Pushes one side of a bait boat at up to 1 m/s. It is right-handed.

Required of it:

- absorb about 0.04 N m at 6,200 rpm, which is the motor's rating, and give about 6.5 N of thrust; bear 0.1 N m when fouled;
- run in a guard ring about 47.9 mm in bore.

Shaft and neighbours, in mm aft of the hub's fore face:

- the shaft is 4.97 across to 4.5, then 3.97, with an M4 thread from 15.9 to its end at 23.9;
- a lock nut 5 high draws the hub onto the step at 4.5;
- a cross pin, 1.5 across and 8 long, is centred at 1.3;
- a fixed lip of 10.8 bore surrounds the first 0.4;
- the guard's cross begins at 32.9.

Weed, grit and the odd stone come through. 2,000 a year.

Thin twisted blades that meet stones call for metal, and investment casting forms them in one piece with the hub. I use 316 stainless.

Three blades, nearly 44 mm across with 27 mm of pitch, should absorb the motor's 0.04 N m; a tank test must confirm it. About 2 mm is left to the ring.

Each blade is a lens in section. The edges are cast 1.3 mm thick so that the metal fills, then milled to 0.3 mm over the outer part. Near the hub they keep their full thickness. With 2.2 N a blade acting 10 mm from the root, even a flat section 9.5 x 1.3 mm sees only about 8 MPa.

The hub is 10 mm across, to turn inside the fixed lip, and 17 mm long. Its bore is 5.1 mm for 4.5 mm, then 4.02 mm, so it seats on the shaft's step. The pin's slot is 2.6 mm deep and never touches bottom.

CAD program (CadQuery, mm):

```python
"""Starboard propeller. Right-handed, three blades; z points aft"""

import math
import cadquery as cq

PROP_D, PROP_PITCH, PROP_BORE, HUB_D, HUB_L, BLADE_T, BLADE_EDGE = 44, 27, 4.02, 10, 17, 1.4, 0.3  # 6.5 N and 0.04 N m at 6200 rpm and 1 m/s
SEAT_BORE, SEAT_DEPTH, PIN_SLOT = 5.1, 4.5, 2.6  # the nut, at 1 N m, draws the hub onto the shaft's shoulder; the slot's floor stays clear of the pin
DRIVE_PIN = 1.5


def between(rows, at, column=1):
    """Straight-line value of a table's column."""
    a, b = next(((a, b) for a, b in zip(rows, rows[1:]) if at <= b[0]), rows[-2:])
    return a[column] + (b[column] - a[column]) * (at - a[0]) / (b[0] - a[0])


BLADE_X, BLADE_AXES = 12.8, (9.2, 9)  # middle and half sizes of a blade's outline
BLADE_STATIONS = (4, 4.6, 5.6, 7, 9, 11, 13, 15, 17, 19, 20.4, 21.3, 21.8)
CAST_EDGE, FAIRED_X = 1.3, (7, 11)  # the edges keep their cast thickness at the root, and thin out between these stations


def blade_rise(x):
    return PROP_PITCH / (2 * math.pi * x)


def blade_half_chord(x):
    return BLADE_AXES[1] * math.sqrt(1 - ((x - BLADE_X) / BLADE_AXES[0]) ** 2)


def blade_face(x, y, e, cast=False):
    """A point of a blade's fore (-1) or aft (1) face. The section is a lens on the helicoid: thickest at mid chord, and faired to both edges and to the tip."""
    rise, half = blade_rise(x), blade_half_chord(x)
    edge = CAST_EDGE if cast else min(max(between(list(zip(FAIRED_X, (CAST_EDGE, BLADE_EDGE))), x), BLADE_EDGE), CAST_EDGE)
    full = BLADE_T * (1 + (PROP_D / 2 - x) / 40)
    thick = edge + (full - edge) * (half / BLADE_AXES[1] if x > BLADE_X else 1) * (1 - (y / half) ** 2)
    return cq.Vector(x, y, HUB_L / 2 + y * rise + e * thick / 2 * math.hypot(1, rise))


def blade_section(x, cast):
    back, front = ([blade_face(x, e * k * blade_half_chord(x), e, cast) for k in (1, 0, -1)] for e in (1, -1))
    return cq.Wire.assembleEdges([
        cq.Edge.makeSpline(back, parameters=[0, 1, 2]),
        cq.Edge.makeLine(back[-1], front[0]),
        cq.Edge.makeSpline(front, parameters=[0, 1, 2]),
        cq.Edge.makeLine(front[-1], back[0]),
    ])


def propeller_blank(cast=False):
    """Hub and blades, with their edges as cast or faired."""
    blank = cq.Workplane("XY").circle(HUB_D / 2).extrude(HUB_L)
    blade = cq.Workplane(obj=cq.Solid.makeLoft([blade_section(x, cast) for x in BLADE_STATIONS]))
    for angle in (0, 120, 240):
        blank = blank.union(blade.rotate((0, 0, 0), (0, 0, 1), angle))
    return blank.cut(cq.Workplane("XY").box(2 * HUB_D, DRIVE_PIN + 0.3, 2 * PIN_SLOT))  # slot for the drive pin


propeller = (
    propeller_blank()
    .cut(cq.Workplane("XY").circle(PROP_BORE / 2).extrude(3 * HUB_L / 2, both=True))
    .cut(cq.Workplane("XY").circle(SEAT_BORE / 2).extrude(SEAT_DEPTH, both=True))
)

result = propeller
```
